The end position of a slide's carriage must be adjustable from outside its end plate. This part carries the soft tip that the carriage hits.

From the plate's inner face outward there is a 10.5 mm counterbore to 4 mm, then an M10 x 1 thread to the outer face at 25.5 mm. A 5 mm thick locknut sits on that outer face.

The bought tip has a head 8.4 mm in diameter and 4 mm long. Its stem is 4 mm in diameter and 5 mm long, and the last 2 mm is a barb of 4.8 mm. At full stroke the head stands 1 mm proud of the inner face, and the fitter must be able to move it 10 mm further in. Each hit peaks at 1,200 N. Two per slide, 2,400 a year.

The length follows from the travel. At full stroke the inner end lies 3 mm inside the plate. Outside, 15 mm stands out, which is 10 mm of adjustment plus 5 mm for the locknut. That makes 37.5 mm, threaded from end to end so that the nut works at any setting.

The tip snaps into a 4 mm hole, 6 mm deep, with a 5 mm groove where its barb lies. A worn tip pulls out and a new one pushes in. The groove is the weakest section that the hit passes through: about 41 mm² inside the thread root, so 1,200 / 41 = 29 MPa.

A hexagon socket, 5 mm across flats and 5 mm deep, is broached in the outer end. Its pilot hole goes to 6.5 mm to take the broach's chips. Free-cutting steel suits threading, parting and broaching, and blackening protects it.

The part in CadQuery (millimetres):

```python
"""Stop screw. z = 0 is the end with the socket; the tip's barb snaps into the other."""

import math

import cadquery as cq

OVERRUN = 1  # between carriage and plate at each end of the stroke
EDGE = 0.5  # chamfer of outer edges and lead-in of seats
BREAK = 0.3  # chamfer of small edges
M10_FINE = (10, 1, 9)
PLATE_T = 25.5
STOP_OUT = 15  # beyond the plate
SOCKET_AF, SOCKET_DEPTH = 5, 5
SOCKET_PILOT = 6.5  # room for the broach's chips
TIP_T = 4
TIP_STEM_D, TIP_STEM, TIP_HOLE = 4, 5, 6
BARB_L = 2
BARB_GROOVE_D = 5
STOP_L = STOP_OUT + PLATE_T + OVERRUN - TIP_T

socket = (
    cq.Workplane("XY")
    .polygon(6, SOCKET_AF / math.cos(math.pi / 6))
    .extrude(SOCKET_DEPTH)
)

barb_groove = (
    cq.Workplane("XY", origin=(0, 0, STOP_L - TIP_STEM))
    .circle(BARB_GROOVE_D / 2)
    .extrude(BARB_L)
)

screw = (
    cq.Workplane("XY")
    .circle(M10_FINE[0] / 2)
    .extrude(STOP_L)
    .edges("%CIRCLE")
    .chamfer(EDGE)
    .cut(socket)
    .faces("<Z")
    .workplane(origin=(0, 0, 0))
    .hole(SOCKET_AF, SOCKET_PILOT)
    .faces(">Z")
    .workplane(origin=(0, 0, STOP_L))
    .cskHole(TIP_STEM_D, TIP_STEM_D + 2 * BREAK, 90, depth=TIP_HOLE)
    .cut(barb_groove)
)

result = screw
```
